This finger carries the grip of a parallel gripper's left jaw down to the part, in coolant and chips, 300 a year. Distances count outward from the tool axis with the jaw closed, and depths from the jaw's 10 mm wide face, which has M3 threads at 14 and 26 mm, each in a 5 mm locating bore 1.6 mm deep; the jaw moves 4 mm outward. Parts are held either between the fingers at 12.4 mm, with their top seated at 35.5 mm depth, or from inside a ring at 19.7 mm, where up to 140 N pushes inward at 43 mm depth; the tips end at 50.5 mm, a fixed block fills the middle out to 8.5 mm down to 7.2 mm depth, and nothing may pass 50 mm from the axis when open.

The outer screw sits further out than either gripping face, so the finger is cranked: a foot on the jaw, a sloping arm, then a straight tip 7.3 mm thick. It is milled from 10 mm stainless 420, which resists coolant and lets the tips be induction-hardened.

The foot runs from 9.8 to 40.7 mm and clears the fixed block by 1.3 mm. Under the screws it is 5 mm thick. The outer screw's 6 mm head bore breaks out through the arm's back. The 3.5 mm of solid metal in front of that bore runs from the elbow up to the foot's underside at 5 mm depth, where the lever is longest. Counting only that metal, 140 x 38 / (10 x 3.5² / 6) gives 261 MPa, which the steel carries even unhardened, with a yield point of about 345 MPa.

A ledge stands 2.4 mm inward at 35.5 mm depth to seat the part. A 0.5 mm fillet in its corner would hold a sharp-edged part up to 0.5 mm below that seat, so a round groove runs across the tip's inner face instead, right under the ledge, 1 mm wide and 0.5 mm deep. It leaves 6.8 mm of the tip's thickness, where 140 N on a lever of 7 mm gives only 14 MPa. The same groove is asked of the right finger's designer, since a fillet there would still seat the part askew. The tip's inner edge is bevelled over 3.5 mm to lead parts in. One side is relieved by 1 mm toward the tip.

The model, in build123d:

```python
"""Left finger."""

from math import radians, tan
from build123d import *

M3_CLEAR, M3_HEAD_BORE = 3.4, 6
LEAD = 0.3  # lead-in of the locating bores
QUENCH_R = 0.5  # inside corners of hardened pieces
FINGER_HOLES = (14, 26)
FINGER_SLEEVE_D, FINGER_SLEEVE_DEPTH = 5, 1.6
FINGER_T, FINGER_L, FINGER_R = 10, 50.5, 1.5
FOOT_IN, FOOT_OUT, FOOT_T, TOE_T = 9.8, 40.7, 8, 5
ARM_OUT, ARM_IN, ELBOW_DEPTH, KNEE_DEPTH = 32, 19.5, 15, 31.5
LEDGE_X, LEDGE_TOP, LEDGE_DEPTH = 10, 33, 35.5
TIP_IN, TIP_OUT, TIP_BEVEL_L, TIP_BEVEL_W = 12.4, 19.7, 3.5, 2.2
BACK_RELIEF, BACK_RELIEF_DEPTH, BACK_BEVEL = 1, 19.5, 1
VEE_DEPTH, VEE_ANGLE, VEE_RELIEF = 2, 120, 0.1
HANGING = (Align.CENTER, Align.CENTER, Align.MAX)


def sink(d, depth):
    """A hole down from each current location."""
    Cylinder(d / 2, depth, align=HANGING, mode=Mode.SUBTRACT)


def lead_in(d, size=LEAD):
    """The chamfer at a hole's mouth."""
    Cone(d / 2, d / 2 + size, size, align=HANGING, mode=Mode.SUBTRACT)


def outline(points, plane=Plane.XZ):
    with BuildSketch(plane) as sketch:
        Polygon(*points, align=None)
    return sketch.sketch


def vertices_at(sketch, points):
    return [v for v in sketch.vertices() if any((Vector(v) - Vector(p)).length < 0.01 for p in points)]


def finger_plate():
    shoulder, knee, elbow, heel = (ARM_OUT, -FOOT_T), (TIP_OUT, -KNEE_DEPTH), (ARM_IN, -ELBOW_DEPTH), (ARM_IN, -TOE_T)
    with BuildSketch(Plane.XZ) as plate:
        Polygon((FOOT_IN, 0), (FOOT_OUT, 0), (FOOT_OUT, -FOOT_T), shoulder, knee, (TIP_OUT, -FINGER_L),
                (TIP_IN + TIP_BEVEL_W, -FINGER_L), (TIP_IN, TIP_BEVEL_L - FINGER_L), (TIP_IN, -LEDGE_DEPTH),
                (LEDGE_X, -LEDGE_DEPTH), (LEDGE_X, -LEDGE_TOP), elbow, heel, (FOOT_IN, -TOE_T), align=None)
        fillet(vertices_at(plate, [shoulder, knee, elbow, heel]), FINGER_R)
        # A round groove under the ledge clears the part's sharp edge
        with Locations((TIP_IN, -LEDGE_DEPTH - QUENCH_R)):
            Circle(QUENCH_R, mode=Mode.SUBTRACT)
    return plate.sketch


side = -1

back = FINGER_T / 2 - BACK_RELIEF
with BuildPart() as part:
    extrude(finger_plate(), FINGER_T / 2, both=True)
    # The back is eased and bevelled toward the tip
    eased = [(FINGER_T, -BACK_RELIEF_DEPTH), (back, -BACK_RELIEF_DEPTH), (back, TIP_BEVEL_L - FINGER_L),
             (back - BACK_BEVEL, -FINGER_L), (FINGER_T, -FINGER_L)]
    extrude(outline(eased, Plane.YZ), FOOT_OUT, both=True, mode=Mode.SUBTRACT)
    with Locations(*[(x, 0) for x in FINGER_HOLES]):
        sink(FINGER_SLEEVE_D, FINGER_SLEEVE_DEPTH)
        lead_in(FINGER_SLEEVE_D)
        sink(M3_CLEAR, TOE_T)
    with Locations((FINGER_HOLES[1], 0, -TOE_T)):
        sink(M3_HEAD_BORE, FINGER_L)
    if side > 0:
        # Only the right finger (side = 1) has a vee, which centres the part; this one has none
        mid, half = -BACK_RELIEF, VEE_DEPTH * tan(radians(VEE_ANGLE / 2))
        vee = [(mid - half, -FINGER_L), (mid, VEE_DEPTH - FINGER_L), (mid + half, -FINGER_L)]
        extrude(outline(vee, Plane.YZ), FOOT_OUT, both=True, mode=Mode.SUBTRACT)
        with Locations((0, mid, VEE_DEPTH + VEE_RELIEF - QUENCH_R - FINGER_L)):
            Cylinder(QUENCH_R, 2 * FOOT_OUT, rotation=(0, 90, 0), mode=Mode.SUBTRACT)
    else:
        mirror(about=Plane.YZ, mode=Mode.REPLACE)

result = part.part
```
